The outer half of a toy robot's right thigh joins hip to knee and is seen from the side. Its datum is the hip axis (forward, up) and the leg's middle plane, outward.

- **Hip shaft:** ends in a 5.2 mm square key, reaching 4.5 out. A 2.3 mm screw follows it in from outside.
- **Knee:** the shin's 7.2 mm journal at (3, −49.5), widening 0.85° a side outward. The shin's 20 mm disc covers it from 11.85 out.
- **Trim plate:** about 21 × 34 mm, seated 12 out. It has a 7 mm tube on the hip axis, ending 5.9 out, and a 2.4 mm peg at (−3.3, −24.5).
- **Thigh rod:** its outer face is 2 out at (−11, −2.5); it must not slide off its pin. It comes out behind the knee, to a second pin in the shin at (−8, −52).
- **Motor leads:** two, 0.9 mm thick, run down inside the thigh and pass before the knee at (12, −49.5).
- **Inner half:** a screw post at (9, −23), a screw boss at (10.3, 0) and a 1.8 mm locating pin at (16.9, −36.5), which stands 2.2 out from the middle plane.
- **Torso:** its underside is 13 up.

It carries up to 55 N and a 0.45 N m twist. Yearly need: 200,000.

The twist enters through the square key, so the key's socket sits in a 10.4 mm sleeve that reaches back to the outer wall. It is 5.3 mm square and 4.5 mm deep with a lead-in. A 1.4 mm floor lies behind it. The hip screw clamps the trim plate's tube and this floor to the shaft, so one screw holds plate, thigh and shaft.

I mould the shell in white ABS with 1.4 mm walls. At the knee a 15.6 mm lug reaches 11.7 mm out, 0.15 mm short of the shin's disc. Its 7.35 mm bore has the journal's taper, so the play stays at 0.15 mm all the way.

A recess takes the plate with 0.15 mm round its edge and a hole for its peg. A rib ends 0.3 mm from the thigh rod and keeps it on its pin. One screw enters from each side to join the halves; this half's well lies under the plate, out of sight.

The model, in CadQuery:

```python
"""Right thigh outer. x runs forward and y is the height above the floor, with the hip axis at (0, 141.5); z runs outward from the leg's middle plane."""

import math
import cadquery as cq


def slope(degrees):
    return math.tan(math.radians(degrees))


def oblong(x0, x1, y0, y1, r=0):
    return [(x0, y0, r), (x1, y0, r), (x1, y1, r), (x0, y1, r)]


WALL = 1.4
RIB = 1.2
DRAFT, FINE_DRAFT, PIN_DRAFT, SKIN_DRAFT, END_DRAFT = 1.0, 0.85, 0.6, 2.0, 1.5
PLAY = 0.15  # a side, between pieces that move
PILOT_D, CLEAR_D, WELL_D = 1.9, 2.5, 5
POST_D, BOSS_D = 4.4, 7.2  # round a pilot; round a well, and the journal of knee, ankle, shoulder and elbow
SPIGOT, SEAT = 1, 2.6  # a post reaches so far into its boss; the head bears so far over the parting
LEG_BORE_D, SLEEVE_D = 7.35, 10.4  # the closer eye of knee and ankle, and the sleeve round it
RIM_PIN_D = 1.8
RIM_BOSS_D = 3.8
LEAD_IN = 0.4  # chamfer at the mouth of a bore or socket
HIP = (0, 141.5)
KNEE = (3, 92)
KEY = 5.2
HIP_KEY_L = 4.5
THIGH = [(89, -5, 20.8, 13.2), (97, -6.4, 20.7, 13.3), (107, -9, 19.4, 13.4), (118, -12.9, 18.2, 13.5), (128, -15.7, 18.5, 13.5), (137, -16.7, 18.1, 13.5), (145, -14.8, 15.2, 13), (150.5, -9, 10, 10), (153.1, -2, 3, 3)]
THIGH_FULL = (0.84, 0.8)
THIGH_END = [(-14, 100.6), (-3, 94.2), (8, 92.9), (24, 94), (24, 80), (-14, 80)]
KNEE_CAP, KNEE_CAP_W = [(10, 96), (17, 96), (17.2, 91, 12), (15.8, 86.8, 0.6), (10, 88)], 8.5  # fills the gap before the knee
THIGH_SCREW_OUT, THIGH_SCREW_IN = (9, 118.5), (10.3, 141.5)  # under the plate; behind the pelvis
THIGH_PLATE = [(0.2, 146.3), (-3.2, 144.7), (-4.3, 140), (-4.6, 134), (-3.7, 128), (-3.7, 124.3), (-6.6, 120.6), (-7.9, 116.5), (-6.3, 113.3), (-2.8, 112.7), (3.2, 115.4), (9.5, 113.7), (12.6, 115),
               (13.5, 118.6), (11.5, 122.3), (7.7, 125.8), (6.9, 129), (7.2, 134), (5.6, 140), (3.7, 144.6)]
PLATE_SEAT = 12
PLATE_PEG = (-3.3, 117)
PEG_D = 2.4
THIGH_RIM_PIN = (16.9, 105)
KNEE_D = 20
KNEE_LUG = 11.7
KNEE_LUG_D = 15.6
THIGH_ROD_OFFSET = (-11, -2.5)
ROD_TOP = (HIP[0] + THIGH_ROD_OFFSET[0], HIP[1] + THIGH_ROD_OFFSET[1])
ROD_T = 4


def outline(corners, inset, z):
    """A polygon of corners (x, y) or (x, y, radius), drawn in by inset, at the height z."""
    points, count = [cq.Vector(c[0], c[1], z) for c in corners], len(corners)
    hand = math.copysign(1, sum(points[i - 1].cross(points[i]).z for i in range(count)))
    sides = [points[(i + 1) % count] - points[i] for i in range(count)]
    turns = [math.atan2(sides[i - 1].cross(sides[i]).z, sides[i - 1].dot(sides[i])) for i in range(count)]
    needs = [(c[2] if len(c) > 2 else 0) * abs(math.tan(t / 2)) for c, t in zip(corners, turns)]
    fits = [min(1, 0.97 * sides[i].Length / (needs[i] + needs[(i + 1) % count] + 1e-9)) for i in range(count)]
    bends = []
    for i in range(count):
        a, b, half = sides[i - 1].normalized(), sides[i].normalized(), abs(turns[i]) / 2
        tip = points[i] + cq.Vector(-(a + b).y, (a + b).x, 0) * (hand * inset / (1 + a.dot(b)))
        if not needs[i]:
            bends.append([tip])
            continue
        r = max(corners[i][2] * min(fits[i - 1], fits[i]) - inset * hand * math.copysign(1, turns[i]), 0.1)
        bends.append([tip - a * (r * math.tan(half)), tip + (b - a).normalized() * (r / math.cos(half) - r), tip + b * (r * math.tan(half))])
    edges = []
    for bend, following in zip(bends, bends[1:] + bends[:1]):
        if len(bend) > 1:
            edges.append(cq.Edge.makeThreePointArc(*bend))
        edges.append(cq.Edge.makeLine(bend[-1], following[0]))
    return cq.Wire.assembleEdges(edges)


def prism(corners, z0, z1, inset=0.0, draft=DRAFT):
    """The outline from z0 up to z1. It narrows upward by draft, or widens if that is negative."""
    return cq.Solid.makeLoft([outline(corners, inset, z0), outline(corners, inset + (z1 - z0) * slope(draft), z1)], True)


def peg(at, d, z0, z1, draft=DRAFT):
    """A round prism, d across at z0."""
    base = cq.Vector(at[0], at[1], z0)
    if not draft:
        return cq.Solid.makeCylinder(d / 2, z1 - z0, base)
    return cq.Solid.makeCone(d / 2, d / 2 - (z1 - z0) * slope(draft), z1 - z0, base)


def flowing(points, levels):
    """A loft of one smooth closed curve, drawn in by inset at each level (inset, z)."""
    ring = [cq.Vector(x, y, 0) for x, y in points]
    hand = math.copysign(1, sum(ring[i - 1].cross(ring[i]).z for i in range(len(ring))))
    ways = [((ring[(i + 1) % len(ring)] - p).normalized() + (p - ring[i - 1]).normalized()).normalized() for i, p in enumerate(ring)]
    knots = [0.0]
    for a, b in zip(ring, ring[1:] + ring[:1]):
        knots.append(knots[-1] + (b - a).Length)
    curves = [
        cq.Edge.makeSpline([p + cq.Vector(-w.y * hand * inset, w.x * hand * inset, z) for p, w in zip(ring, ways)], periodic=True, parameters=knots)
        for inset, z in levels
    ]
    return cq.Solid.makeLoft([cq.Wire.assembleEdges([c]) for c in curves], True)


def turned(profile, at):
    """A solid of revolution about the upright axis through at, from (radius, z) corners."""
    return cq.Workplane("XZ", origin=(at[0], at[1], 0)).polyline(profile).close().revolve(360, (0, 0, 0), (0, 1, 0))


def smoothed(rows, count=600):
    """Many rows at even steps, on curves that pass through the given ones and never overshoot."""
    steps = [math.hypot(b[0] - a[0], max(abs(v - u) for u, v in zip(a[1:4], b[1:4]))) for a, b in zip(rows, rows[1:])]
    rates = [[(v - u) / h for u, v in zip(a, b)] for a, b, h in zip(rows, rows[1:], steps)]
    inner = [[(p * k + q * h) / (h + k) if p * q > 0 else 0 for p, q in zip(a, b)] for a, b, h, k in zip(rates, rates[1:], steps, steps[1:])]
    inner = [[math.copysign(min(abs(s), 3 * abs(p), 3 * abs(q)), s) for s, p, q in zip(*three)] for three in zip(inner, rates, rates[1:])]
    first, last = ([max(0.2, 2 - s / r) * r if r else 0 for r, s in zip(rates[i], inner[i])] for i in (0, -1))
    slopes, out = [first, *inner, last], []
    for i in range(count + 1):
        s, k = i * sum(steps) / count, 0
        while k < len(steps) - 1 and s > steps[k]:
            s, k = s - steps[k], k + 1
        t, h = s / steps[k], steps[k]
        out.append([(1 + 2 * t) * (1 - t) ** 2 * a + t * (1 - t) ** 2 * h * p + t * t * (3 - 2 * t) * b + t * t * (t - 1) * h * q for a, b, p, q in zip(rows[k], rows[k + 1], slopes[k], slopes[k + 1])])
    return out


def hull(rows, wall=0.0, full=(0.8, 0.8), crown=0.5, stations=16):
    """Half of a sculpted body, lofted through rows (place along it, from, to, height over the parting) and drawn in by wall.
    full: how square each shoulder is (0.55 an ellipse, 1 nearly a box); crown: where the height peaks.
    All its sides and both ends lean in from the parting."""
    fine = smoothed(rows)
    start, end, sections = fine[0][0], fine[-1][0], []
    for k in range(stations):
        i = round(k * (len(fine) - 1) / (stations - 1))
        u, a0, a1, high = fine[i]
        if wall:
            u += wall * (1 - 2 * (u - start) / (end - start))
            near = [(r, math.sqrt(max(wall ** 2 - (r[0] - u) ** 2, 0))) for r in fine if abs(r[0] - u) <= wall + 1e-6]
            a0, a1, high = max(r[1] + w for r, w in near), min(r[2] - w for r, w in near), min(r[3] - w for r, w in near)
        p, q = fine[max(i - 5, 0)], fine[min(i + 5, len(fine) - 1)]
        tilt, peak = slope(END_DRAFT) * (1 - 2 * k / (stations - 1)), a0 + crown * (a1 - a0)
        quarters = []
        for a, f, column in ((a0, full[0], 1), (a1, full[1], 2)):
            lean = min(slope(SKIN_DRAFT) * f * high * min(math.hypot(1, (q[column] - p[column]) / (q[0] - p[0])), 3), 0.3 * abs(peak - a))
            inward = a + math.copysign(lean, peak - a)
            spots = [(a, -0.3), (inward, f * high), (peak + f * (inward - peak), high), (peak, high)]
            quarters.append([cq.Vector(x, u + tilt * z, z) for x, z in spots])
        sections.append(cq.Wire.assembleEdges([
            cq.Edge.makeBezier(quarters[0]),
            cq.Edge.makeBezier(quarters[1][::-1]),
            cq.Edge.makeLine(quarters[1][0], quarters[0][0]),
        ]))
    over_parting = cq.Workplane("XY").box(100, 200, 40, centered=(True, False, False))
    return over_parting.intersect(cq.Solid.makeLoft(sections))


def thigh_form(wall):
    form = (
        hull(THIGH, wall, THIGH_FULL, stations=20)
        .cut(prism(THIGH_END, -1, 16, -wall, -FINE_DRAFT))
        .cut(peg(KNEE, KNEE_D + 0.6 + 2 * wall, KNEE_LUG - wall, 16, -DRAFT))  # room for the shin's disc
    )
    if wall:
        return (
            form
            .union(prism([(9, 98), (15.6, 98), (15.8, 91, 10), (13.6, 84), (9, 84)], 0, KNEE_CAP_W - wall))  # the wires pass behind the knee cap
            .union(prism(oblong(-12, 12.5, 80, 96.5), 0, KNEE_LUG - wall))  # open for the rod's pin
            .union(prism(oblong(-14, -3, 94, 112), 0, ROD_T / 2 + 0.5))  # the thigh rod comes out behind the knee
            .cut(peg(KNEE, SLEEVE_D, 0, KNEE_LUG, -FINE_DRAFT))
            .cut(peg(THIGH_RIM_PIN, RIM_BOSS_D, 0, 15, -FINE_DRAFT))
        )
    return (
        form
        .union(peg(KNEE, KNEE_LUG_D, 0, KNEE_LUG))
        .union(prism(KNEE_CAP, 0, KNEE_CAP_W))
        .cut(peg(KNEE, LEG_BORE_D, -0.1, 13, -FINE_DRAFT))
    )


def thigh_skin():
    floor = HIP_KEY_L + WALL
    well = [(0, -1), (CLEAR_D / 2, -1), (CLEAR_D / 2, SEAT), (WELL_D / 2, SEAT), (WELL_D / 2 + (15 - SEAT) * slope(FINE_DRAFT), 15), (0, 15)]
    return (
        thigh_form(0)
        .cut(flowing(THIGH_PLATE, [(-PLAY, PLATE_SEAT), (-2 * PLAY, 15)]))
        .cut(peg(HIP, BOSS_D + 0.1, floor, 15, -FINE_DRAFT))
        .cut(peg(HIP, CLEAR_D, -1, 6, 0))
        .cut(peg(PLATE_PEG, PEG_D + 0.1, 9, 15, 0))
        .cut(turned(well, THIGH_SCREW_OUT))
    )


def thigh_core():
    half = KEY / 2
    key = oblong(HIP[0] - half, HIP[0] + half, HIP[1] - half, HIP[1] + half, 1)
    key = [(x + math.copysign(0.05, x - HIP[0]), y + math.copysign(0.05, y - HIP[1]), r) for x, y, r in key]
    rib = oblong(ROD_TOP[0] - RIB / 2, ROD_TOP[0] + RIB / 2, ROD_TOP[1] - 4.5, ROD_TOP[1] + 4.5)
    return (
        thigh_form(WALL)
        .cut(flowing(THIGH_PLATE, [(-1.2, PLATE_SEAT - WALL), (-1.5, 15)]))
        .cut(peg(HIP, SLEEVE_D, 0, 15, -FINE_DRAFT))
        .cut(peg(THIGH_SCREW_OUT, BOSS_D, 0, 15, -FINE_DRAFT))
        .cut(peg(THIGH_SCREW_IN, POST_D, 0, 15, -FINE_DRAFT))
        .cut(prism(rib, ROD_T / 2 + 0.3, 15, draft=-FINE_DRAFT))  # the rib keeps the rod on its pin
        # the socket takes the square end of a shaft, with a lead-in
        .union(prism(key, 0, HIP_KEY_L, draft=FINE_DRAFT))
        .union(prism(key, 0, LEAD_IN + 0.1, -LEAD_IN, 45))
        .union(peg(THIGH_SCREW_OUT, POST_D + 0.2, 0, SPIGOT, 0))
        .union(peg(THIGH_SCREW_IN, PILOT_D, 0, 9.5, PIN_DRAFT))  # tapered, for a thread-forming screw
        .union(peg(THIGH_RIM_PIN, RIM_PIN_D + 0.1, 0, 6, PIN_DRAFT))
    )


def make_right_thigh_outer():
    r = POST_D / 2
    spigot = [(PILOT_D / 2, 0), (PILOT_D / 2, -SPIGOT), (r - 0.3, -SPIGOT), (r, 0.3 - SPIGOT), (r, 0)]
    return thigh_skin().cut(thigh_core()).union(turned(spigot, THIGH_SCREW_IN))


result = make_right_thigh_outer()
```
